Everything in a 150 g flipper robot sits in this tub, 200 a year, on dusty indoor floors. From mid-axle (x across, y rearward, z up, floor at −12 under the axle, the tub leaning 2.7° forward) it takes two 12x10x24 mm gearmotors with faces at x ±93.6; on the left a 22.8x12.2 mm servo and, opposite, an 8 mm trunnion at x 6 to 8, both at y −5.5, z −1.1, with 0.28 N m at stall, and between them the flipper's 10.5 mm arm; to the right a 44x20x10.7 mm pack with a 3.4 mm fuse and a 24x6.8x4 mm connector behind it; a 28x29 mm board at x −49, y −8.2; and two 17.6x9 mm blocks at x ±78.4, y −10.7, the right one round the pack's 8.2x4.1 mm balance plug, which stands on the tub at x 76.8, y −9.6, z −1.8. Forks drop into its front face, y −28.5, on 6 mm wide, 4 mm deep, 60° dovetails at x ±32, ±54 and ±77, and a lid closes it at z 2.4 with M2x8 screws at (0, 9.5), (±66.5, 6.8), (±92.6, 10.2), (±66.5, −25.1) and (±96.6, −19.3).

Mass and assembly decide this piece. Sintered nylon 12 needs no mould at 200 a year and makes thin, solid walls: 1.4 mm outside, 1.2 mm for ribs and 1.0 mm for most of the floor. The belly lies 9.2 mm below the axle, so 2.8 mm stays clear there, and 1.4 mm under the front face, which leans toward the floor.

Every pocket opens upward. The powder falls out, and each bought piece is lowered straight in. The motors' cradles and the servo's pocket leave 0.3 mm under each drive, so a soft pad can carry it and the ledges catch it under a blow. A step at the gearbox's inner corners stops each motor inward, and the end wall stops it outward.

Each dovetail slot has 0.2 mm of play a side and a 1.2 mm housing round it. The trunnion's seat is 8.4 mm wide and open at the top, for the lid to close. Screws form their threads in 1.7 mm pilots, 6 mm deep. The fuse snaps under a 0.3 mm barb on a leaf 8 mm long and 0.8 mm thick, which strains about 0.6 %.

CAD program (build123d, mm):

```python
"""Chassis. x across, y rearward, z up; the origin lies 7 mm below mid-axle."""

import math
from functools import cache
from build123d import *

FIT = 0.2  # play of one printed piece in another, a side
LEAD_IN = 0.3
THINNEST = 0.8  # of a sintered wall
LOW = (Align.CENTER, Align.CENTER, Align.MIN)
BELLY = -2.2  # chassis underside
FLOOR = -1.2
DECK = 9.4  # top of chassis and guards, underside of the lid
CEILING = 12  # roof of the lid's pockets
AXLE_Z = 7
WALL, RIB_T = 1.4, 1.2  # outer and inner walls
FRONT = -28.5
REAR = 10
END_X = 95
REAR_CROWN = [(0, 12.6), (4, 12.1), (9, 10.7), (17, 9.4), (25, 11.6)]
REAR_PEAKS = [25, 40, 55.5]
PEAK_Y, VALLEY_Y = 11.6, 9.5
REAR_FLAT = (62, 82)
REAR_EAR = [(87, 10.5), (90.5, 12), (92.7, 12.9), (END_X, 10.6)]
END_WAIST = [(END_X, -9.5), (95.9, -13), (98.4, -16.3)]
FRONT_EAR = [(99.3, -18.8), (98.2, -21.9), (93.3, -26), (85.5, FRONT)]
LID_SCREWS = [(0, 9.5)] + [(s * x, y) for s in (-1, 1) for x, y in ((66.5, 6.8), (92.6, 10.2), (66.5, -25.1), (96.6, -19.3))]
NOTCH_W = 12
CHARGE_X = 76.8
SWING_ROOM = 0.4  # in front of what stands up into the lid
DOVETAILS = [32, 54, 77]
DOVE_NECK, DOVE_LAND, DOVE_DEPTH, DOVE_FLANK = 6, 0.4, 4, 60
PIVOT_Y, PIVOT_Z = -5.5, 5.9
TRUNNION_D, TRUNNION_X = 8, 8  # the arm's second bearing, opposite the servo
MOTOR_X = 93.6  # the gearbox's face
MOTOR_W = 12
MOTOR_H = 10
GEARBOX_L = 9
CAN_L = 15
BUSH_D = 3.9
END_CAP = 2
MOTOR_FIT = 0.15  # a side; the can is made up to 0.2 over size
TAPE, TAPE_GAP = (10, 6, 1.5), 1  # free size, and height as squeezed
SINK = 0.3  # how far a drive gives before it lands on its ledges
SERVO_X = -17.25  # underside of the ears
SERVO_L, SERVO_W, SERVO_AXIS = 22.8, 12.2, 6.1
SERVO_DOWN = 15.9
EARS_L = 32.3
EARS_T = 2.5
SERVO_LEAD = 4  # from the case's bottom
SCREW_D = 2
PILOT_D = 1.7
PILOT_DEPTH = 6
BOSS_D = 5
BAY_FRONT = FRONT + DOVE_DEPTH + FIT + RIB_T  # behind the dovetails
BAY_WALL_Z, BLOCK_WALL_Z = 7, 4
SEAT_WALL_X = TRUNNION_X + 1  # outer face of the wall that carries the trunnion
BATTERY, BATTERY_PLAY = (44, 20, 10.7), 0.6
BATTERY_X = SEAT_WALL_X + BATTERY_PLAY + BATTERY[0] / 2
BATTERY_Y = BAY_FRONT + BATTERY_PLAY + BATTERY[1] / 2
BATTERY_Z = -1
BATTERY_WAY = 8  # for its leads
BOARD = (28, 29, 0.8)
BOARD_AT = (-49, -8.2, 0)
LEDGE = 2
BOARD_STUDS = [(-4, 7), (5, 8.5), (3.5, -3), (-6, -11.5)]
BLOCK_L, BLOCK_X = 17.6, 78.4
BLOCK_FRONT, BLOCK_REAR = -15.2, -MOTOR_W / 2 - MOTOR_FIT
WIRE_WAY_Z = 3.6
XH_PITCH = 2.5
XH_ENDS = 3.2
XH_T = 4.1
XH_Y, XH_Z = -9.6, 5.2
XH_WAY = 1.6  # between the ribs that the plug stands on
RCY_PLUG, RCY_SOCKET, RCY_ENTRY, RCY_PITCH = (13, 5.2, 2.6), (17, 6.8, 4), 6, 2.5
RCY_X = 29  # the socket's wire end
FUSE_D, FUSE_L, FUSE_X = 3.4, 7.1, 19
CLIP_X, CLIP_L, CLIP_T, CLIP_GAP = 13.5, 8, 0.8, 0.5  # the leaf beside the fuse: root, length, thickness, room under it
CLIP_BARB, BARB_L, BARB_RAMP = 0.3, 1.5, 0.9  # at the leaf's end: overlap, length, height of the lead-in


def span(x0, x1, y0, y1, z0, z1):
    """A block between these faces."""
    return Solid.make_box(abs(x1 - x0), abs(y1 - y0), abs(z1 - z0), Plane((min(x0, x1), min(y0, y1), min(z0, z1))))


@cache
def body_plan():
    """Outline of chassis and lid: scalloped rear, waisted ends, an ear for each corner screw."""
    with BuildSketch() as plan:
        with BuildLine():
            Spline(*REAR_CROWN, tangents=[(1, 0), (1, 0.55)])
            for a, b in zip(REAR_PEAKS, REAR_PEAKS[1:]):
                ThreePointArc((a, PEAK_Y), ((a + b) / 2, VALLEY_Y), (b, PEAK_Y))
            TangentArc((REAR_FLAT[0], REAR), (REAR_PEAKS[-1], PEAK_Y), tangent=(-1, 0))
            Line((REAR_FLAT[0], REAR), (REAR_FLAT[1], REAR))
            Spline((REAR_FLAT[1], REAR), *REAR_EAR, tangents=[(1, 0), (0, -1)])
            Line(REAR_EAR[-1], END_WAIST[0])
            Spline(*END_WAIST, FRONT_EAR[0], tangents=[(0, -1), (0, -1)])
            Spline(*FRONT_EAR, tangents=[(0, -1), (-1, -0.12)])
            Polyline(FRONT_EAR[-1], (0, FRONT), REAR_CROWN[0])
        make_face()
        mirror(about=Plane.YZ)
    return plan.sketch


def dovetails(play):
    """The three tenons of the right fork, or with play their slots."""
    flare = 1 / math.tan(math.radians(DOVE_FLANK))
    neck, depth = DOVE_NECK / 2 + play, DOVE_DEPTH + play
    half = [(neck, -1), (neck, DOVE_LAND), (neck + (depth - DOVE_LAND) * flare, depth)]
    with BuildSketch() as tails:
        with Locations(*[(x, FRONT) for x in DOVETAILS]):
            Polygon(*half, *[(-x, y) for x, y in reversed(half)], align=None)
        fillet(tails.vertices().group_by(Axis.Y)[-1], 0.5)
    return tails.sketch


SERVO_FRONT, SERVO_REAR = PIVOT_Y + SERVO_AXIS - SERVO_L, PIVOT_Y + SERVO_AXIS
SERVO_MIDDLE, SERVO_BOTTOM = (SERVO_FRONT + SERVO_REAR) / 2, PIVOT_Z - SERVO_W / 2
SERVO_END = SERVO_X - SERVO_DOWN - FIT
LEAD_X = SERVO_X - SERVO_DOWN + SERVO_LEAD
CHANNEL_FRONT = SERVO_REAR + FIT + RIB_T
GEARBOX_END, CAN_END, MOTOR_BOTTOM = MOTOR_X - GEARBOX_L, MOTOR_X - GEARBOX_L - CAN_L, AXLE_Z - MOTOR_H / 2
BATTERY_END, BATTERY_REAR = BATTERY_X + BATTERY[0] / 2, BATTERY_Y + BATTERY[1] / 2
RCY_Y, RCY_Z = BATTERY_REAR + BATTERY_PLAY + RIB_T + FIT + RCY_SOCKET[1] / 2, FLOOR + RCY_SOCKET[2] / 2
RCY_END = RCY_X + RCY_SOCKET[0] + RCY_PLUG[0] - RCY_ENTRY
PLUS_Y = RCY_Y - RCY_PITCH / 2
BOARD_TOP = BOARD_AT[2] + BOARD[2]
BOARD_CORNERS = [(sx * (BOARD[0] - LEDGE) / 2, sy * (BOARD[1] - LEDGE) / 2) for sx in (-1, 1) for sy in (-1, 1)]


def patch(x0, x1, y0, y1):
    """A rectangle between these sides."""
    return Face(Wire.make_polygon([(min(x0, x1), min(y0, y1)), (max(x0, x1), min(y0, y1)), (max(x0, x1), max(y0, y1)), (min(x0, x1), max(y0, y1))]))


@cache
def bays():
    """Plan of the room inside the walls that chassis and lid share."""
    with BuildSketch() as rooms:
        add(offset(body_plan(), -WALL, mode=Mode.PRIVATE))
        with Locations(*LID_SCREWS):
            Circle(BOSS_D / 2, mode=Mode.SUBTRACT)
        walls = [patch(-NOTCH_W / 2 - RIB_T, SEAT_WALL_X, FRONT, CHANNEL_FRONT), patch(SERVO_END - RIB_T, 0, SERVO_FRONT, CHANNEL_FRONT)]  # round the arm and the servo
        for s in (-1, 1):  # round each gearbox and on to the corner's boss, and across each motor's end cap
            walls += [patch(s * (GEARBOX_END - MOTOR_FIT - RIB_T), s * END_X, BLOCK_REAR - RIB_T - SWING_ROOM, -BLOCK_REAR + RIB_T), patch(s * (END_X - BOSS_D), s * END_X, 0, REAR),
                      patch(s * CAN_END, s * (CAN_END + END_CAP), BLOCK_REAR, REAR)]
        add(walls, mode=Mode.SUBTRACT)
    return rooms.sketch


def servo_room(ahead=0):
    """The servo's pocket, with a slot for each ear and a way out for its lead; ahead: more room in front."""
    bottom = SERVO_BOTTOM - SINK
    with BuildPart() as room:
        add(span(SERVO_END, -NOTCH_W / 2, SERVO_FRONT - FIT - ahead, SERVO_REAR + FIT, bottom, CEILING))
        add(span(SERVO_X - FIT, SERVO_X + EARS_T + FIT, SERVO_MIDDLE - EARS_L / 2 - FIT - ahead, SERVO_MIDDLE + EARS_L / 2 + FIT, bottom, CEILING))
        add(span(LEAD_X - SERVO_LEAD / 2, LEAD_X + SERVO_LEAD / 2, SERVO_REAR, CHANNEL_FRONT, WIRE_WAY_Z, CEILING))
    return room.part


def motor_rooms(ahead=0):
    """Both motors' cradles: round at the can and square at the gearbox, whose corners stop on the step; ahead: more room in front."""
    bottom = MOTOR_BOTTOM - SINK
    with BuildPart() as room:
        with BuildSketch(Plane.YZ.offset(CAN_END)):
            with Locations((0, AXLE_Z - SINK / 2)):
                SlotCenterToCenter(SINK, MOTOR_W + 2 * MOTOR_FIT, rotation=90)
                Rectangle(2 * MOTOR_W, MOTOR_H + SINK, mode=Mode.INTERSECT)
            add(patch(BLOCK_REAR, -BLOCK_REAR, AXLE_Z, DECK))
        extrude(amount=CAN_L)
        add(span(GEARBOX_END - MOTOR_FIT, MOTOR_X + MOTOR_FIT, BLOCK_REAR - ahead, -BLOCK_REAR, bottom, CEILING))
    return [room.part, room.part.mirror(Plane.YZ)]


def trunnion_seat():
    """Open upward in the chassis, and closed by the lid."""
    with BuildPart() as seat:
        with BuildSketch(Plane.YZ):
            with Locations((PIVOT_Y, PIVOT_Z)):
                Circle(TRUNNION_D / 2 + FIT)
                Rectangle(TRUNNION_D + 2 * FIT, DECK - PIVOT_Z, align=(Align.CENTER, Align.MIN))
        extrude(amount=TRUNNION_X + FIT)
    return seat.part


def xh_length(poles):
    return (poles - 1) * XH_PITCH + XH_ENDS


slots = dovetails(FIT)
slots += slots.mirror(Plane.YZ)
bay = (SEAT_WALL_X, BATTERY_END + BATTERY_PLAY, BAY_FRONT, BATTERY_REAR + BATTERY_PLAY)
block_end = BLOCK_X + BLOCK_L / 2 + FIT
with BuildPart() as tub:
    extrude(Plane.XY.offset(BELLY) * body_plan(), DECK - BELLY, dir=(0, 0, 1))
    chamfer(tub.edges().group_by(Axis.Z)[0], 0.4)
    chamfer(tub.edges().group_by(Axis.Z)[-1], LEAD_IN)
    with BuildSketch(Plane.XY.offset(FLOOR)):
        add(bays())
        add(offset(slots, RIB_T, mode=Mode.PRIVATE), mode=Mode.SUBTRACT)  # a housing round each dovetail slot
        add(patch(SERVO_END - RIB_T, 0, SERVO_FRONT - FIT - RIB_T, SERVO_FRONT), mode=Mode.SUBTRACT)  # the servo's front wall
        add(patch(SERVO_END - RIB_T, -DOVETAILS[0] + DOVE_NECK, BAY_FRONT - RIB_T, SERVO_FRONT), mode=Mode.SUBTRACT)
        add(patch(SERVO_X - FIT - RIB_T, SERVO_X + EARS_T + FIT + RIB_T, FRONT, SERVO_FRONT), mode=Mode.SUBTRACT)  # and round its front ear
        add(patch(-NOTCH_W / 2, NOTCH_W / 2, FRONT - 1, SERVO_REAR + FIT))  # slot for the arm
        add(patch(SERVO_END, -NOTCH_W / 2, SERVO_FRONT + LEDGE, SERVO_REAR - LEDGE))  # between the servo's two ledges
        for s in (-1, 1):
            add(patch(s * (GEARBOX_END + LEDGE), s * (MOTOR_X - LEDGE), BLOCK_REAR, -BLOCK_REAR))  # between the gearbox's two ledges
            add(patch(s * CAN_END, s * block_end, BLOCK_FRONT - FIT, BLOCK_REAR))  # room for a block
    extrude(amount=DECK - FLOOR, mode=Mode.SUBTRACT)
    add([servo_room(), *motor_rooms(), trunnion_seat()], mode=Mode.SUBTRACT)
    brim = AXLE_Z - SINK - math.sqrt(BLOCK_REAR ** 2 - (BLOCK_REAR + THINNEST) ** 2)
    with BuildSketch(Plane.YZ.offset(CAN_END), Plane.YZ.offset(-GEARBOX_END)):  # each cradle ends before it runs to a feather edge, with a lead-in for the block
        Polygon((BLOCK_REAR, brim - LEAD_IN), (BLOCK_REAR + LEAD_IN, brim), (0, brim), (0, DECK), (BLOCK_REAR, DECK), align=None)
    extrude(amount=CAN_L, mode=Mode.SUBTRACT)
    with BuildSketch(Plane.YZ.offset(-END_X), Plane.YZ.offset(END_X)):  # slots for the motors' bushes in the end walls
        with Locations((0, AXLE_Z - SINK + DECK / 2)):
            SlotCenterToCenter(DECK, BUSH_D + 2 * FIT, rotation=90)
    extrude(amount=END_X - MOTOR_X, both=True, mode=Mode.SUBTRACT)
    extrude(slots, DECK, dir=(0, 0, 1), mode=Mode.SUBTRACT)
    with BuildSketch(Plane.XY.offset(DECK - LEAD_IN)):  # lead-in of the slots and of the servo's pocket
        add(slots)
        add(patch(SERVO_END, -NOTCH_W / 2, SERVO_FRONT - FIT, SERVO_REAR + FIT))
    extrude(amount=LEAD_IN, taper=-45, mode=Mode.SUBTRACT)
    add(span(SERVO_X - FIT / 2, SERVO_X + EARS_T + FIT / 2, FRONT, SERVO_MIDDLE - EARS_L / 2 - FIT, DECK - LEAD_IN, CEILING - FIT))  # guard before the servo's ear
    with BuildSketch(Plane.XY.offset(FLOOR)):  # low walls round the blocks
        for s in (-1, 1):
            add(patch(s * (CAN_END - FIT - RIB_T), s * (block_end + RIB_T), BLOCK_FRONT - FIT - RIB_T, BLOCK_FRONT + LEDGE))
            add(patch(s * block_end, s * (block_end + RIB_T), BLOCK_FRONT, BLOCK_REAR))
            add(patch(s * (CAN_END - FIT), s * block_end, BLOCK_FRONT - FIT, BLOCK_REAR), mode=Mode.SUBTRACT)
    extrude(amount=BLOCK_WALL_Z - FLOOR)
    for s in (-1, 1):  # tables for the motors' tape
        add(span(s * (CAN_END + END_CAP), s * (GEARBOX_END - RIB_T), -TAPE[1] / 2 - FIT, TAPE[1] / 2 + FIT, FLOOR, MOTOR_BOTTOM - TAPE_GAP))
    with Locations((*BOARD_AT[:2], FLOOR)):  # four pillars, rebated for the board's corners, and studs under its sockets
        with Locations(*[(x + math.copysign(RIB_T / 2, x), y + math.copysign(RIB_T / 2, y)) for x, y in BOARD_CORNERS]):
            Box(LEDGE + RIB_T, LEDGE + RIB_T, BOARD_TOP + BOARD[2] - FLOOR, align=LOW)
        with Locations(*BOARD_STUDS):
            Cylinder(LEDGE / 2, BOARD_AT[2] - FLOOR, align=LOW)
    with Locations(BOARD_AT):
        Box(BOARD[0] + 2 * FIT, BOARD[1] + 2 * FIT, DECK, align=LOW, mode=Mode.SUBTRACT)
    with BuildSketch(Plane.XY.offset(FLOOR)):  # the battery's own wall, with a way for its leads
        add(patch(bay[0], bay[1] + RIB_T, bay[2] - RIB_T, bay[3] + RIB_T))
        add([patch(*bay), patch(bay[1], bay[1] + RIB_T, BATTERY_Y - BATTERY_WAY / 2, BATTERY_Y + BATTERY_WAY / 2)], mode=Mode.SUBTRACT)
    extrude(amount=BAY_WALL_Z - FLOOR)
    add(span(*bay, FLOOR, BATTERY_Z))
    side = RCY_Y + RCY_SOCKET[1] / 2 + FIT  # seat for the battery connector
    add(span(RCY_X, RCY_X + RCY_SOCKET[0], side, REAR - WALL / 2, FLOOR, FLOOR + RCY_SOCKET[2]))
    for x in (RCY_X - FIT - RIB_T, RCY_END + FIT):
        add(span(x, x + RIB_T, bay[3], side, FLOOR, FLOOR + RIB_T))
    front, back, bed, top = PLUS_Y - FUSE_D / 2, PLUS_Y + FUSE_D / 2, RCY_Z - FUSE_D / 2, RCY_Z + FUSE_D / 2 + 2 * FIT
    leaf, barb = back + FIT, back - CLIP_BARB
    with BuildSketch(Plane.YZ.offset(FUSE_X)):  # the fuse's bed, against the battery's wall
        Polygon((bay[3], FLOOR), (barb, FLOOR), (barb, bed), (front, bed), (front, top - BARB_RAMP), (bay[3] + RIB_T, top), (bay[3], top), align=None)
    extrude(amount=FUSE_L / 2, both=True)
    add(span(CLIP_X - WALL, CLIP_X, leaf, leaf + WALL, FLOOR, top))  # its clip: a post, and a leaf that is free of the floor
    add(span(CLIP_X, CLIP_X + CLIP_L, leaf, leaf + CLIP_T, FLOOR + CLIP_GAP, top))
    with BuildSketch(Plane.YZ.offset(CLIP_X + CLIP_L)):  # barb
        Polygon((barb, RCY_Z), (leaf, RCY_Z), (leaf, top), (barb, top - BARB_RAMP), align=None)
        with Locations((PLUS_Y, RCY_Z)):
            Circle(FUSE_D / 2, mode=Mode.SUBTRACT)
    extrude(amount=-BARB_L)
    for s in (-1, 1):  # ribs under the balance plug
        add(span(CHARGE_X - xh_length(3) / 2, CHARGE_X + xh_length(3) / 2, XH_Y + s * XH_WAY / 2, XH_Y + s * XH_T / 2, FLOOR, XH_Z))
    with Locations(*[(x, y, DECK) for x, y in LID_SCREWS]):
        CounterSinkHole(PILOT_D / 2, SCREW_D / 2 + 0.1, PILOT_DEPTH, 90)

result = tub.part
```
